Each corner of a welding table's ribbed top is a cell, open below. A part is needed that closes it and passes the load to the leg. The datum is the cell's centre, with y toward the table's long side.
- Cell: 290.5 mm in x by 239.7 mm in y, between plates 9.53 mm thick.
- Recesses in the plates' lower edges, 9.53 mm deep and centred on the cell: 254 mm long on the y sides, 203.2 mm on the x sides.
- Leg: a 177.8 mm square plate centred at y 27.8, flush against the lower edges, held by four M12 bolts on a 127 mm square. The bolts are driven from below, with no nuts to hold inside.
- Load: 5.6 kN upward, plus 0.29 kNm in any direction.
- Slag and dropped 16 mm pins must fall out.
- Quantity: 1,600 a year.

A flat plate of 9.53 mm S355 is as thick as the recesses are deep, so the leg's plate seats flush. It is laser-cut, then drilled and tapped. Four M12 threads in the plate itself mean nobody has to hold a nut inside the cell. The model has the 10.2 mm holes that are drilled for them, as plain 12 mm holes would be too wide to tap M12.

Slag would collect on a closed floor. Two chutes, 160 x 42 mm, open on either side of the leg's plate and clear it by 2 mm. They pass a 16 mm pin easily. But they open less than a fifth of the floor, so the need is met only in part: what lands on the flat rest stays there. It must be swept into a chute by hand, through the windows in the ribs, and the table's instructions must say so. More openings can't cure this, as the leg's plate covers 45% of the floor from below. A sloped cover inside the cell would shed the slag, but would block the lowest fixture holes in the table's sides. The lead engineer must choose between the cover and the sweeping.

The chutes leave a strip 182 mm wide to carry the leg. Over the 240 mm span, 5.6 kN gives 0.32 kNm and the leg's moment adds up to 0.18 kNm. That is about 180 MPa, even without help from the leg's plate.

Tabs on all four sides enter the recesses with a 1 mm gap at each end. A 50.8 mm notch in the middle of each tab makes room for weld.

CAD program (FreeCAD, mm):

```python
"""Leg mount."""

import FreeCAD as App
import Part
from FreeCAD import Vector

PLATE = 9.53
PLAY = 0.2  # a side, between laser-cut faces
SIDES = (-1, 1)
CORNERS = [(sx, sy) for sx in SIDES for sy in SIDES]
WIDTH = 762
PITCH = 50.8
CELL_X, CELL_Y = 6 * PITCH, 5 * PITCH
SLIT = 1
CHUTE, CHUTE_PITCH = (160, 42), 224  # slag and dropped pins leave a corner cell on both sides of the head plate
MOUNT_L, MOUNT_W = CELL_X - 1.5 * PLATE, CELL_Y - 1.5 * PLATE  # inside of a corner cell
MOUNT_Y = WIDTH / 2 - PLATE - MOUNT_W / 2
RECESS_X, RECESS_Y, WELD_NOTCH = 254, 203.2, 50.8
LEG_Y = 279.4
HEAD_BOLTS = 127
MOUNT_TAPS = [(sx * HEAD_BOLTS / 2, LEG_Y - MOUNT_Y + sy * HEAD_BOLTS / 2) for sx, sy in CORNERS]


def block(length, width, x=0, y=0):
    """A block as thick as the plate, centred on x, y."""
    return Part.makeBox(length, width, PLATE, Vector(x - length / 2, y - width / 2, 0))


def chute(x):
    """A slot through the plate, long in y, centred on x."""
    length, width = CHUTE
    r = width / 2
    y = length / 2 - r
    outline = Part.Wire([
        Part.LineSegment(Vector(x + r, -y, 0), Vector(x + r, y, 0)).toShape(),
        Part.Arc(Vector(x + r, y, 0), Vector(x, y + r, 0), Vector(x - r, y, 0)).toShape(),
        Part.LineSegment(Vector(x - r, y, 0), Vector(x - r, -y, 0)).toShape(),
        Part.Arc(Vector(x - r, -y, 0), Vector(x, -y - r, 0), Vector(x + r, -y, 0)).toShape(),
    ])
    return Part.Face(outline).extrude(Vector(0, 0, PLATE))


mount = block(MOUNT_L - 2 * PLAY, MOUNT_W - 2 * PLAY).multiFuse([
    block(RECESS_X - 2 * SLIT, MOUNT_W + 2 * PLATE),
    block(MOUNT_L + 2 * PLATE, RECESS_Y - 2 * SLIT),
]).removeSplitter()

for side in SIDES:
    mount = mount.cut(block(WELD_NOTCH, 2 * PLATE, y=side * (MOUNT_W / 2 + PLATE)))
    mount = mount.cut(block(2 * PLATE, WELD_NOTCH, x=side * (MOUNT_L / 2 + PLATE)))
    mount = mount.cut(chute(side * CHUTE_PITCH / 2))

for x, y in MOUNT_TAPS:
    mount = mount.cut(Part.makeCylinder(10.2 / 2, PLATE, Vector(x, y, 0)))  # drilled 10.2, then tapped M12

result = mount
Part.show(result)
```
